Design the removable deck skin beside the water intake of a flooded underwater vehicle, one each side, eight a year. With x from the centreline and y forward from a common datum, its neighbours are a central strip ending at x 55, a side plate at x 731, and other skins that meet it at y 488 and 812. The intake's own rim, flush with the deck, covers x 210 to 442 from y 489 to 790. Below lies a 7.94 mm aluminium frame that can be tapped M5 anywhere except in its openings: x up to 85, 125 to 186 and 468 to 688, y about 530 to 770, and the intake. Flow presses on the skin with 4.6 kPa at most. It must come off with a hexagon key, in sea water and on a wet deck.

A flat cover with 4.6 kPa on it needs little thickness. Over the widest frame opening, about 220 × 238 mm, a 3.04 mm sheet bends at roughly 8 MPa. I use 5052-H32 for its resistance to sea water, laser-cut and painted.

The sheet wraps three sides of the intake's rim with a 2 mm gap. The notch is open to the aft seam, so the panel lifts off without disturbing the rim. Seams to the neighbouring skins are also 2 mm, and the one to the side plate is 1.5 mm, enough for paint and cutting tolerance.

Fourteen 5.5 mm holes take M5 button screws: eight along the fore and aft edges and six beside the openings, all over solid frame. The strip ahead of the intake is only 19 mm wide and rests on the frame.

Nothing is bent or countersunk, so the same piece turned over fits the other side, and one drawing and one spare serve both.

CAD program (OpenSCAD, mm):

```openscad
// Aft panel.

$fn = 96;
eps = 0.01;

SKIN = 3.04;
CLEAR_5 = 5.5;  // ISO 273 medium
PANEL_X = 729.5;
SPINE_X = 55;
SEAM = 2;
SEAM_AFT = 488;
SEAM_MID = 812;
GRILLE_X = [226, 426];
GRILLE_Y = [492, 766];
// the frame round a grille: at its sides, and forward
GRILLE_RIM = 16;
GRILLE_HEAD = 24;

CORNER_R = 2;
GRILLE_R = 4;

AFT_PANEL_SCREWS = concat(
    [for (x = [105, 480, 588, 700], y = [512, 790]) [x, y]],
    [for (x = [197, 455, 710], y = [580, 715]) [x, y]]
);

gap = SEAM / 2;

module pierced(points, diameter) {
    for (p = points)
        translate(p) circle(d = diameter);
}

// The opening round a grille, from the seam aft of it.
module round_grille(side, head, radius) {
    inner = GRILLE_X[0] - side;
    outer = GRILLE_X[1] + side;
    aft = SEAM_AFT + gap;
    fore = GRILLE_Y[1] + head;
    hull() {
        translate([inner, aft - eps]) square([outer - inner, 1]);
        for (x = [inner + radius, outer - radius])
            translate([x, fore - radius]) circle(radius);
    }
}

// The panel's rectangle: square at the aft corner by the spine, round at the others.
module outline(radius) {
    left = SPINE_X + SEAM;
    aft = SEAM_AFT + gap;
    fore = SEAM_MID - gap;
    hull() {
        translate([left, aft]) square(radius);
        translate([PANEL_X - radius, aft + radius]) circle(radius);
        translate([PANEL_X - radius, fore - radius]) circle(radius);
        translate([left + radius, fore - radius]) circle(radius);
    }
}

module panel() {
    linear_extrude(height = SKIN)
        difference() {
            outline(CORNER_R);
            round_grille(GRILLE_RIM + SEAM, GRILLE_HEAD + SEAM, GRILLE_R);
            pierced(AFT_PANEL_SCREWS, CLEAR_5);
        }
}

panel();
```
